An axle nut clamps two ball bearings in a delivery robot's free-running front wheel. Something must pass that clamping force from one inner ring to the other, or the balls would carry it.

- Axle: 17 mm diameter.
- Inner rings: 17 mm bore, 22.8 mm across the shoulder.
- The outer rings sit against shoulders in the hub that are 19 mm apart; the hub's bore between them is 31 mm.
- Clamping force: allow 15 kN.
- Enclosed between sealed bearings, but the axle may bring in some damp.
- Needed: 200 a year.

The length is the working dimension. At 19 mm it equals the distance between the hub's shoulders, so tightening the nut doesn't push the inner rings out of line with the outer ones.

An outside diameter of 22 mm stays within the 22.8 mm ring shoulder, so the spacer touches only the inner rings. The 17.5 mm bore slides over the axle with 0.25 mm all round. After the 0.3 mm chamfers, each end face keeps about 100 mm², and 15 kN gives some 150 MPa there. C45 bears that without the ends spreading, which would lose clamping force.

It is turned from bar. It stays uncoated: a film of grease is enough inside a sealed hub and doesn't change the length.

The model, in CadQuery:

```python
"""Hub spacer."""

import cadquery as cq

HUB_IN = -24
HUB_OUT = 15

result = (
    cq.Workplane("XY", origin=(0, 0, HUB_IN + 10))
    .circle(22 / 2)
    .circle(17.5 / 2)
    .extrude((HUB_OUT - 10) - (HUB_IN + 10))
    .faces("<Z or >Z")
    .edges()
    .chamfer(0.3)
)
```
